- Seals the flat lid of an electrical box against air that carries peroxide vapour.
- The lid is 306 x 415 mm with 5 mm corner radii. It faces a flat flange at least as large, whose opening is 262 x 371 mm.
- Twelve round spacers, 8 mm in diameter, hold lid and flange 2 mm apart. From the centre they stand at x -120, 0 and 120 with y ±198.5, and at x ±144 with y -120, 0 and 120.
- The lid comes off for service, and the seal should come away with it, spacers included.
- 100 a year.

The gap is fixed at 2 mm, so the sheet's free thickness sets the squeeze. I take 3 mm closed-cell EPDM foam, which is pressed by a third wherever the screws are tightened. Open cells would still let vapour through at that squeeze, and EPDM withstands peroxide.

The seal is one closed frame, 306 x 415 mm outside and 266 x 375 mm inside. Strips would leave four corner joints for vapour to find. The 20 mm width fills the flange but stops 2 mm short of its opening, so no foam hangs into the box.

Twelve 7 mm holes take the spacers. They lie 9 mm from the outer edge, which leaves 7.5 mm of unbroken foam on the box's side of each hole. Self-adhesive foam stays on the lid, but an 8 mm hole would have no grip on an 8 mm spacer, which could drop out when the lid comes off. At 7 mm the foam is stretched round each spacer and keeps it with the lid. The spacers are pushed in before the foam is stuck on, flush with its adhesive side, so that no foam is caught between them and the lid. A laser cuts the frame from sheet, without a die.

The part in FreeCAD (millimetres):

```python
"""Box gasket. Stuck on the lid; its holes take the spacers that set its squeeze."""

import FreeCAD as App
import Part
from FreeCAD import Vector

FOAM = 3  # gaskets are drawn free, and squeezed by a third
BOX_W = 266
BOX_H = 375
BOX_LIP = 20
BOX_LID_PITCH, BOX_LID_EDGE, LID_SPACER_D = 120, 9, 8
LID_SPACER_GRIP = 1  # the holes are this much smaller than the spacers, and hold them
SIDES = (-1, 1)

BOX_LID_X, BOX_LID_Z = (size / 2 + BOX_LIP - BOX_LID_EDGE for size in (BOX_W, BOX_H))
BOX_LID_SCREWS = [point for j in SIDES for k in (-1, 0, 1) for point in ((k * BOX_LID_PITCH, j * BOX_LID_Z), (j * BOX_LID_X, k * BOX_LID_PITCH))]


def centred_box(width, height, depth, z=0):
    return Part.makeBox(width, height, depth, Vector(-width / 2, -height / 2, z))


gasket = centred_box(BOX_W + 2 * BOX_LIP, BOX_H + 2 * BOX_LIP, FOAM)
corners = [e for e in gasket.Edges if e.BoundBox.ZLength > FOAM / 2]
gasket = gasket.makeFillet(5, corners)

opening = centred_box(BOX_W, BOX_H, 3 * FOAM, -FOAM)
holes = [
    Part.makeCylinder((LID_SPACER_D - LID_SPACER_GRIP) / 2, 3 * FOAM, Vector(x, y, -FOAM))
    for x, y in BOX_LID_SCREWS
]
gasket = gasket.cut([opening] + holes)

result = gasket
Part.show(result)
```
